Two lamps and a small velocity log ride on one carrier at the bow of an inspection ROV. Positions are from the vehicle's centreline and the height of the lamps' axes, in mm.

- Lamps: round bodies, 50 in diameter, axes at x ±91, pointing ahead. The crew must be able to aim them in roll, slide them and take them out from the outboard side with a hex key.
- Log: 44 in diameter, on the front face, with M5 threads at (±15, -15). Its lead leaves from its centre and ends in a plug of 15 diameter, which has to pass.
- Support: two posts behind, 12 in diameter, with M5 screws at (±45, -13).
- Running into a structure at full thrust can put 290 N straight back on one lamp.
- Sea water; 300 a year.

All the interfaces lie in one upright plane, so the carrier is a single plate: 8 mm 6061-T6, laser cut, with the pinch holes drilled and tapped in a jig, then hard anodised.

Each lamp sits in a ring with a 50 mm bore and a 5 mm wall. A 2.5 mm slit below it runs between two lugs, and an M4 screw from outboard closes it. Loosening that one screw frees the lamp to turn, slide or come out.

The bar between the rings is 32 mm high at the posts. A lamp's axis is 46 mm outboard of its post, so 290 N bends the plate with 13.3 N m. Less the screw hole, that is about 50 MPa, well under the yield of 276 MPa.

The log bolts on through two 5.5 mm holes, and its plug passes a 16 mm hole between them.

The part in CadQuery (millimetres):

```python
"""Lamp yoke.

x runs to port from the centreline, y up from a level 153 below the lamps' axes, z ahead from the plate's back face.
"""

import cadquery as cq

SIDES = (1, -1)  # port, starboard
CLEAR = {2: 2.4, 2.5: 2.9, 3: 3.4, 4: 4.5, 5: 5.5, 6: 6.6, 8: 9}

RIB_T = 8
PLUG_WAY = 16
LAMP_X = 91
LAMP_Z = 153
LAMP_R = 25
YOKE_RING = 30
YOKE_POST = (45, 140)
YOKE_BAR = (118, 150)
FRONT_LOG_Z = 138


def both_sides(half):
    return half + [(-x, y) for x, y in reversed(half)]


FRONT_LOG_SCREWS = [(s * 15, FRONT_LOG_Z) for s in SIDES]
YOKE_EAR_Z, YOKE_EAR = LAMP_Z - YOKE_RING - 6, 18
LAMPS = [(s * LAMP_X, LAMP_Z) for s in SIDES]


def yoke_plate():
    bar = (
        cq.Workplane("XY")
        .polyline(both_sides([
            (YOKE_POST[0], YOKE_BAR[0]),
            (LAMP_X - 20, LAMP_Z - 16),
            (LAMP_X - 20, LAMP_Z + 6),
            (YOKE_POST[0], YOKE_BAR[1]),
        ]))
        .close()
        .extrude(RIB_T)
        .edges("|Z")
        .edges(cq.selectors.BoxSelector(
            (-YOKE_POST[0] - 1, YOKE_BAR[0] - 1, -1),
            (YOKE_POST[0] + 1, YOKE_BAR[1] + 1, RIB_T + 1),
        ))
        .fillet(10)
    )
    rings = cq.Workplane("XY").pushPoints(LAMPS).circle(YOKE_RING).extrude(RIB_T)
    plate = bar.union(rings)
    for s in SIDES:
        ear = (
            cq.Workplane("XY")
            .center(s * LAMP_X, YOKE_EAR_Z + 6)
            .rect(YOKE_EAR, 24)
            .extrude(RIB_T)
            .edges("|Z")
            .fillet(3)
        )
        plate = plate.union(ear)

    lamp_ways = cq.Workplane("XY").pushPoints(LAMPS).circle(LAMP_R).extrude(RIB_T)
    slits = (
        cq.Workplane("XY")
        .pushPoints([(s * LAMP_X, YOKE_EAR_Z) for s in SIDES])
        .rect(2.5, 40)
        .extrude(RIB_T)
    )
    plug_way = cq.Workplane("XY").center(0, FRONT_LOG_Z).circle(PLUG_WAY / 2).extrude(RIB_T)
    return plate.cut(lamp_ways).cut(slits).cut(plug_way)


def ear_hole(s, x, d, depth):
    """A hole across an ear, from x towards the centreline."""
    return (
        cq.Workplane("YZ", origin=(s * x, YOKE_EAR_Z, RIB_T / 2))
        .circle(d / 2)
        .extrude(-s * depth)
    )


piece = yoke_plate().cut(
    cq.Workplane("XY")
    .pushPoints(FRONT_LOG_SCREWS + [(s * YOKE_POST[0], YOKE_POST[1]) for s in SIDES])
    .circle(CLEAR[5] / 2)
    .extrude(RIB_T)
)

leaf = YOKE_EAR / 2 - 1.25
for s in SIDES:
    piece = piece.cut(ear_hole(s, LAMP_X + YOKE_EAR / 2, CLEAR[4], leaf))
    piece = piece.cut(ear_hole(s, LAMP_X - 1.25, 4, leaf))  # tapped M4

result = piece
```
